The forearm of a prosthesis swings on this axle, which also ties its two steel hinge straps together. Distances are from the middle, the same on both sides.

- A bronze bush in the lock carrier, 8 mm bore, reaches to 4 mm.
- Two frame plates with 8 mm holes stand from 7.5 to 9.5 mm.
- Flanged bronze bushes in the housing, 8.03 mm bore, lie from 29.1 to 35.0 mm.
- The straps' inner faces come at about 35 mm and must not pinch the flanges. The straps are 3 mm thick, and each is held by an M5 × 10 countersunk screw, let into its outer face.
- Load: up to 3.3 kN between the middle bush and the two plates.
- The elbow turns slowly, by hand, and may get wet; 300 a year.

A plain bar is all that the neighbours ask for, so the choices are fit, length and strength. At 7.96 mm the axle runs in the middle bush with 0.04 mm of play and in the flanged ones with up to 0.07 mm, and slides through everything from one side.

Its length is 70.4 mm. The straps clamp on its ends, which keeps each 0.2 mm clear of its flange however hard the screws are tightened.

The worst bending is in the middle: 1.65 kN × 6.5 mm over 49.5 mm³, or 217 MPa. Soft 303 stainless typically yields at about 240 MPa, but only about 200 is guaranteed, so a soft axle may bend under the full load and has nothing in hand for a fall. It must be made from cold-drawn 303 with a certified yield of at least 500 MPa, which is 2.3 times the stress.

Each end is tapped M5, 10 mm deep, and 7 mm of the screw goes in. The middle stays solid where the bending is. The bar is faced and tapped, then ground centreless to size. Chamfers of 0.3 mm lead it into the bushes.

CAD program (FreeCAD, mm):

```python
"""Axle."""

import math
import FreeCAD as App
import Part
from FreeCAD import Vector

STRAP_Z = 35.2
AXLE_D, AXLE_PLAY, AXLE_TAP = 8, 0.04, 10
PITCH = {2: 0.4, 2.5: 0.45, 3: 0.5, 4: 0.7, 5: 0.8}


def tan(degrees):
    return math.tan(math.radians(degrees))


def tapped_hole(thread, depth, drilled=0):
    """A blind thread from z = 0 down, with the drill's run-on."""
    core, floor = (thread - PITCH[thread]) / 2, -(drilled or depth + 3 * PITCH[thread])
    tip = core * tan(31)
    bore = Part.makeCylinder(thread / 2, depth, Vector(0, 0, -depth))
    drill = Part.makeCylinder(core, -depth - floor, Vector(0, 0, floor))
    point = Part.makeCone(0, core, tip, Vector(0, 0, floor - tip))
    return bore.multiFuse([drill, point]).removeSplitter()


axle = Part.makeCylinder((AXLE_D - AXLE_PLAY) / 2, 2 * STRAP_Z, Vector(0, 0, -STRAP_Z))
axle = axle.makeChamfer(0.3, [e for e in axle.Edges if isinstance(e.Curve, Part.Circle)])
top_hole = tapped_hole(5, AXLE_TAP).translated(Vector(0, 0, STRAP_Z))
bottom_hole = top_hole.rotated(Vector(0, 0, 0), Vector(1, 0, 0), 180)
axle = axle.cut(top_hole).cut(bottom_hole)

result = axle
Part.show(result)
```
